We need the removable port of a vacuum cup: it hangs the cup on the robot and carries the suction, -60 to -90 kPa. Measure from the insert's top face, z = 0, a ring from 21.5 to 25 mm diameter.

Below, the aluminium insert offers an M21x1 thread from -1.5 to -6.7 mm, a 21.5 mm counterbore above it, and a flat floor at -8.2 mm with a 10.3 mm hole. An O-ring, 16 x 1.5, seals on that floor and wants a fifth of squeeze.

Above comes a G3/8 male stud, 12 mm long, with a sealing ring on its face. There are 19 mm of height for you.

It also carries a filter disc, 14 x 1 mm with a 12 mm opening, which must come out with it. Loads are 230 N lengthwise and 364 N sideways, acting 18.4 mm below the datum. Fitters tighten it to 20 N m with a spanner. Oily surroundings; 20,000 a year.

Hexagon bar supplies the spanner flats, so the fitting is sawn and turned from 22 mm bar in 6061-T6.

The hexagon is only 10 mm high because the port runs on into the stud: its thread is cut to 12.5 mm below the face, in a core 15 mm deep. About 1.5 mm of wall remains between the two threads. At 20 N m the preload is 20/(0.2 × 0.021) = 4.8 kN, or 54 MPa in that wall. Friction of 0.15 then holds 720 N sideways.

The stud ends at -7 mm, which leaves 1.2 mm for the O-ring. A 16.2 mm nose inside the ring reaches to 0.1 mm above the floor and backs it against the vacuum.

The filter presses into a 13.95 mm seat in the nose. Suction draws it onto the shoulder of the 12 mm air way.

One compromise: the port's flat face spans 17.5 to 21.4 mm, less than the ISO 1179-1 spot face, so the sealing ring must be narrow.

CAD program (CadQuery, mm):

```python
"""Port fitting."""

import math

import cadquery as cq

EDGE = 0.3
HEX_AF, HEX_H, HEX_CORNER_R = 22, 10, 2  # a common spanner size
HEX_FACE_D, HEX_FOOT_EDGE = 21.4, 0.1
PORT_D = 16.662
PORT_CORE_D = 15.25
PORT_MOUTH_D = 17.5
PORT_DEPTH, PORT_CORE_DEPTH = 12.5, 15  # full thread for the 12 mm stud of ISO 1179, and room for its run-out
AIR_WAY_D = 12
STUD_D = 21
STUD_L = 7
STUD_CHAMFER = 0.7
NOSE_D, NOSE_L, NOSE_EDGE = 16.2, 1.1, 0.1  # carries the O-ring and backs it against the vacuum
SEAT_D = 13.95  # press seat of the filter in the nose, 0.05 tight
NOSE_Z = -STUD_L - NOSE_L
FILTER_T = 1

fitting = (
    cq.Workplane("XY")
    .polygon(6, HEX_AF / math.cos(math.pi / 6))
    .extrude(HEX_H)
    .edges("|Z")
    .fillet(HEX_CORNER_R)
    .faces("<Z")
    .chamfer(HEX_FOOT_EDGE)
)

# Turned crown, 45 degrees
crown = (
    cq.Workplane("XZ")
    .polyline([(0, 0), (HEX_FACE_D / 2 + HEX_H, 0), (HEX_FACE_D / 2, HEX_H), (0, HEX_H)])
    .close()
    .revolve(360, (0, 0), (0, 1))
)
fitting = fitting.intersect(crown)

# Threaded stud, its sealing face and the nose inside the O-ring
stud = (
    cq.Workplane("XZ")
    .polyline([
        (0, NOSE_Z), (NOSE_D / 2 - NOSE_EDGE, NOSE_Z), (NOSE_D / 2, NOSE_Z + NOSE_EDGE), (NOSE_D / 2, -STUD_L),
        (STUD_D / 2 - STUD_CHAMFER, -STUD_L), (STUD_D / 2, -STUD_L + STUD_CHAMFER),
        (STUD_D / 2, 0), (0, 0),
    ])
    .close()
    .revolve(360, (0, 0), (0, 1))
)
fitting = fitting.union(stud)

# Air way and port
fitting = (
    fitting.faces(">Z").workplane(origin=(0, 0, HEX_H))
    .cboreHole(AIR_WAY_D, PORT_CORE_D, PORT_CORE_DEPTH)
    .faces(">Z").workplane(origin=(0, 0, HEX_H))
    .cskHole(PORT_D, PORT_MOUTH_D, 90, PORT_DEPTH)
)

# Filter seat: suction draws the filter onto its shoulder, and the insert's floor shuts it in
fitting = (
    fitting.faces("<Z").workplane(origin=(0, 0, NOSE_Z))
    .hole(SEAT_D, FILTER_T)
    .faces("<Z")
    .edges(cq.selectors.RadiusNthSelector(0))
    .chamfer(EDGE)
)

result = fitting
```
